Between the hardened steel ball that drives a mechanical press and its cast-iron slide lies this bearing piece, which passes on 1,470 kN downward up to 37 times a minute. The ball is 149.92 mm in diameter, rocks 5 degrees to either side and delivers hand-pumped oil from a 14 mm hole at its lowest point; the slide's pocket is 190 mm wide, with a flat floor 105 mm below the ball's centre, and a retaining ring closes it from 5 mm above that centre. We build 40 presses a year, each with one such joint, for dusty shops.

Seen from above, the cup offers about 14,600 mm² to the ball once the oil well and grooves are taken off, so the blow presses with 1,470,000 / 14,600 = 100 MPa. That is more than I would ask of bronze under a rocking ball. The seat is therefore O1 tool steel, turned, hardened to 56 HRC, and ground in the cup and under the foot.

The cup has a radius of 75 mm and ends 10 mm below the ball's centre, clear of the retaining ring. The foot spreads the load to about 55 MPa on the iron.

When the ball rocks, its oil hole moves 6.5 mm each way and sweeps 27 mm. The well is 32 mm wide, so the hole always opens into it. Two crossing grooves, 1.5 mm deep, carry the oil from the well up to the rim. The outside is 189.6 mm, so the seat drops into its pocket.

The part in OpenSCAD (millimetres):

```openscad
// Ball seat. stock: what is left in the cup and under the foot for grinding.

$fn = 144;

BALL_D = 150;
CUP_D = 190;
CUP_FLOOR = 105;
CUP_H = 95;
WELL_D = 32;  // oil well and grooves under the ball
CUP_GROOVE = [12, 1.5];

stock = 0;

cutter = CUP_GROOVE[0];
deep = CUP_GROOVE[1];
rim = CUP_D / 2 - 0.2;
top = CUP_H - CUP_FLOOR;
eps = 0.01;

// Half section of the seat: (radius, z)
module section() {
    difference() {
        polygon([
            [0, -CUP_FLOOR - stock],
            [rim - 1 - stock, -CUP_FLOOR - stock],
            [rim, 1 - CUP_FLOOR],
            [rim, top - 1],
            [rim - 1, top],
            [0, top]
        ]);
        circle(d = BALL_D - 2 * stock);
        translate([-eps, -CUP_FLOOR - stock - eps])
            square([WELL_D / 2 + eps, CUP_FLOOR + stock + eps]);
    }
}

// Lower half of a ring standing in the XZ plane
module groove() {
    rotate([-90, 0, 0])
        rotate_extrude(angle = 180)
            translate([BALL_D / 2 + deep - cutter / 2, 0])
                circle(d = cutter, $fn = 48);
}

difference() {
    rotate_extrude() section();
    // oil grooves from the rim to the well
    for (a = [0, 90])
        rotate([0, 0, a]) groove();
}
```
